- Used on two controls of a tube tester: an 18-position switch with 18° steps, and a rheostat that is trimmed while the user watches a meter.
- The hand must find a hold at any angle, without looking.
- The setting shows both from above and from low in front.
- Shaft: 6.35 mm, ending 16 mm above the panel, with a flat 2.4 mm from its axis, opposite the pointer. The flat starts 7 mm up.
- Round the shaft: a bushing 5 mm high with a nut 12.7 mm across flats, both to be hidden.
- The switch's scale marks run from 17.5 to 20 mm from the axis.
- No metal that touches the shaft within the user's reach.
- Fixed with a hex key; 6,000 a year.

A hand that trims by feel needs the same hold all round, so the body is round, 30 mm across at the foot, with eight flutes 2 mm deep for the fingertips.

A round knob shows no direction by itself. A small pointer at the skirt reaches 18 mm from the axis, just over the start of the marks, and reads from the front until it turns to within about 55° of straight back, where the body hides it. A V-groove from the middle of the top to its edge, 0.8 mm deep, reads from above. Left black on black, it would hardly show from low in front, and a setting at the back would be lost. So the groove is filled flush with white paint, wiped in after moulding: a line 1.6 mm wide, which shows wherever the eye is above the knob's top.

It is compression-moulded in black phenolic, an insulator. The body, flutes and pointer all taper towards the top, so the piece leaves the mould in one pull. Underneath, a 16 mm recess covers the nut and bushing, and a blind bore takes the shaft.

An M4 set screw, opposite the pointer, bears on the flat. It is 8 mm long and ends 2.2 mm below the surface of a flute, out of a fingertip's reach; one of 10 mm would end only 0.2 mm down, where a fingertip can still touch it. The shorter screw keeps 7 mm of thread in the phenolic. Its thread is cut straight into the phenolic and needs a light hand.

CAD program (CadQuery, mm):

```python
"""Fluted knob. z = 0 is its foot, 1.5 mm (KNOB_Z) above the panel; BUSHING_H and SHAFT_H count from the panel."""

import cadquery as cq

SHAFT_D = 6.35
BUSHING_H = 5
SHAFT_H = 16
KNOB_Z = 1.5
KNOB_H = 18.5
SET_SCREW_Z = 9.5  # for an M4 x 8 screw: a longer one comes within a fingertip's reach
POINTER_R = 17


def knob_hollow():
    """A recess over the bushing's nut, and the shaft's bore."""
    recess = cq.Solid.makeCone(8, 7.8, BUSHING_H - KNOB_Z + 0.7)
    bore = cq.Solid.makeCone(SHAFT_D / 2 + 0.2, SHAFT_D / 2 + 0.08, SHAFT_H - KNOB_Z)
    return cq.Workplane(obj=recess).union(cq.Workplane(obj=bore))


def set_screw_hole():
    return cq.Workplane("XZ", origin=(0, 0, SET_SCREW_Z)).circle(4 / 2).extrude(20)


def fluted_form():
    """A pointer at the skirt and a groove in the top, filled with white paint, point to +y."""
    body = cq.Workplane(obj=cq.Solid.makeCone(15, 14.2, KNOB_H)).edges(">Z").fillet(2.5)
    flutes = (
        cq.Workplane("XY")
        .polarArray(18, 0, 360, 8)
        .eachpoint(cq.Solid.makeCone(5, 5.8, KNOB_H), True)
    )
    pointer = (
        cq.Workplane("XY")
        .polyline([(-5, 8), (5, 8), (0, POINTER_R + 1)])
        .close()
        .extrude(6, taper=3)
    )
    groove = (
        cq.Workplane("XZ", origin=(0, POINTER_R, 0))
        .polyline([(0, KNOB_H - 0.8), (1, KNOB_H + 0.2), (-1, KNOB_H + 0.2)])
        .close()
        .extrude(POINTER_R)
    )
    return body.cut(flutes).union(pointer).cut(groove)


result = fluted_form().cut(knob_hollow()).cut(set_screw_hole())
```
